The steering wheel of a ride-on cleaning machine must be carried, and must turn a universal joint below it. All distances run up from the floor of the joint's bore.

- Joint: bore 20 mm, 30 mm deep, with a 6 mm cross hole at 17 mm.
- Two ball bearings, bore 20 mm, centred at 119.5 and 289.5 mm, each gripping with a set screw.
- Steering wheel hub: from 475.8 to 505.8 mm, bore 17 mm, keyway 5 mm wide. It must be clamped endwise and come off for service.
- Under the hub lies a loose ring, 3.04 mm thick, bore 17.3 mm, which needs a face to rest on.
- Loads: 40 N m when a driver heaves against the lock, and 400 N sideways at 510 mm when one climbs aboard by the wheel.
- Indoors, damp. 500 a year.

The bearings and the joint both want 20 mm, so the shaft starts as 20 mm bright C45 bar and most of its length stays as bought. Only the top is turned down, to 17 mm for the wheel.

The step sits at 472.7 mm, one ring thickness below the hub, and is the face that ring and hub are clamped against. The shaft ends at 505.3 mm, 0.5 mm short of the hub's top. A washer under an M8 screw in the shaft's end therefore presses on the hub and not on the shaft. A closed keyway, 5 mm wide, 3 mm deep and 22 mm long, takes the torque. At the other end a 6 mm cross hole, 17 mm up, takes the joint's pin.

Climbing aboard is the hard case. At the upper bearing it gives 400 N × 220 mm / 785 mm³ = 112 MPa. The 40 N m put about 41 MPa of shear into the 17 mm seat, before the keyway's notch effect. C45 carries both. The shaft is blackened and then oiled against damp, since the black layer alone hardly slows rust.

The part in build123d (millimetres):

```python
"""Upper shaft."""

import math
from functools import cache
from build123d import *

ACROSS = Plane.YZ.location  # a plate drawn in (y, z), its thickness toward +x


def tan(degrees):
    return math.tan(math.radians(degrees))


def rectangle(u0, u1, v0, v1, radius=0):
    return [(u0, v0, radius), (u1, v0, radius), (u1, v1, radius), (u0, v1, radius)]


def slot(length, width):
    """Corners of a round-ended slot along u."""
    return rectangle(-length / 2, length / 2, -width / 2, width / 2, width / 2)


FRONT_X = 264
RAKE = 22  # of the steering shaft
COLUMN_CREST = (328, 1086)
DASH_AT = Vector(268, 0, COLUMN_CREST[1] + (COLUMN_CREST[0] - 268) * tan(RAKE))  # where the shaft leaves the column
SHEET = 3.04
CHAIN_CENTRES = 148  # from the joint's middle to FRONT_X, along x
STEER_X = FRONT_X - CHAIN_CENTRES
KNUCKLE = Vector(STEER_X, 0, DASH_AT.Z - (DASH_AT.X - STEER_X) / tan(RAKE))  # middle of the universal joint
SHAFT_D, WHEEL_SEAT_D, KINGPIN_END_D = 20, 17, 35  # DIN 6885 keys 6 x 6, 5 x 5 and 10 x 8
KEY_SIZES = {SHAFT_D: (6, 6, 3.5, 2.8), WHEEL_SEAT_D: (5, 5, 3, 2.3), KINGPIN_END_D: (10, 8, 5, 3.3)}  # width, height, depth in the shaft and in the hub
KEY_LENGTH = {SHAFT_D: 20, WHEEL_SEAT_D: 22, KINGPIN_END_D: 28}
YOKE_FLOOR = 24
YOKE_PIN = 41
KNUCKLE_S = -(DASH_AT - KNUCKLE).length
WHEEL_HUB_S = 94
WHEEL_HUB_LENGTH = 30
UPPER_KEY_AT = WHEEL_HUB_S + WHEEL_HUB_LENGTH / 2 - KNUCKLE_S - YOKE_FLOOR


def outline(corners, inset=0):
    """A face through corners (u, v) or (u, v, radius), with its sides moved in by inset."""
    pts = [Vector(c[0], c[1]) for c in corners]
    hand = math.copysign(1, sum(a.cross(b).Z for a, b in zip(pts, pts[1:] + pts[:1])))
    arcs = []
    for k, corner in enumerate(corners):
        come, go = (pts[k] - pts[k - 1]).normalized(), (pts[(k + 1) % len(pts)] - pts[k]).normalized()
        turn = math.atan2(come.cross(go).Z, come.dot(go))
        left = Vector(0, 0, 1).cross(come + go).normalized()
        at = pts[k] + left * (hand * inset / math.cos(turn / 2))
        radius = corner[2] - inset * math.copysign(1, hand * turn) if len(corner) > 2 and corner[2] else 0
        run = radius * abs(math.tan(turn / 2))
        arcs.append((at - come * run, at + left * math.copysign(radius / math.cos(turn / 2) - radius, turn), at + go * run))
    edges = []
    for (a, b, c), after in zip(arcs, arcs[1:] + arcs[:1]):
        if (c - a).length > 1e-6:
            edges.append(Edge.make_three_point_arc(a, b, c))
        if (after[0] - c).length > 1e-6:
            edges.append(Edge.make_line(c, after[0]))
    face = Face(Wire(edges))
    return face if face.normal_at().Z > 0 else -face


def half_section(points):
    """The face through (r, z) points that a turned piece is revolved from."""
    return Plane.XZ * outline(points)


def holes(places, d, depth=None):
    """Holes in the piece being built: at places, along their z axes, right through or depth to each side."""
    with Locations(*places):
        Cylinder(d / 2, 2 * (depth or 400), mode=Mode.SUBTRACT)


def keyway(d, z):
    """Cuts the closed keyway of a shaft, facing +x."""
    width, _, deep, _ = KEY_SIZES[d]
    extrude(Plane((d / 2 - deep, 0, z), (0, 0, 1), (1, 0, 0)) * outline(slot(KEY_LENGTH[d], width)), amount=deep + 1, mode=Mode.SUBTRACT)


def steering_shaft(length, key_at, seat_d=SHAFT_D, seat_from=0):
    """z = 0 is the end in the universal joint; the keyed end may be turned down to a shoulder."""
    r, seat = SHAFT_D / 2, seat_d / 2
    shoulder = [(r, seat_from), (seat, seat_from)] if seat_from else []
    with BuildPart() as shaft:
        revolve(half_section([(0, 0), (r - 1, 0), (r, 1), *shoulder, (seat, length - 1), (seat - 1, length), (0, length)]), Axis.Z)
        holes([Pos(0, 0, YOKE_PIN - YOKE_FLOOR) * ACROSS], 6)
        holes([(0, 0, length)], 8, 22)
        keyway(seat_d, key_at)
    return shaft.part


@cache
def make_upper_shaft():
    return steering_shaft(UPPER_KEY_AT + WHEEL_HUB_LENGTH / 2 - 0.5, UPPER_KEY_AT, WHEEL_SEAT_D, UPPER_KEY_AT - WHEEL_HUB_LENGTH / 2 - SHEET)


result = make_upper_shaft()
```
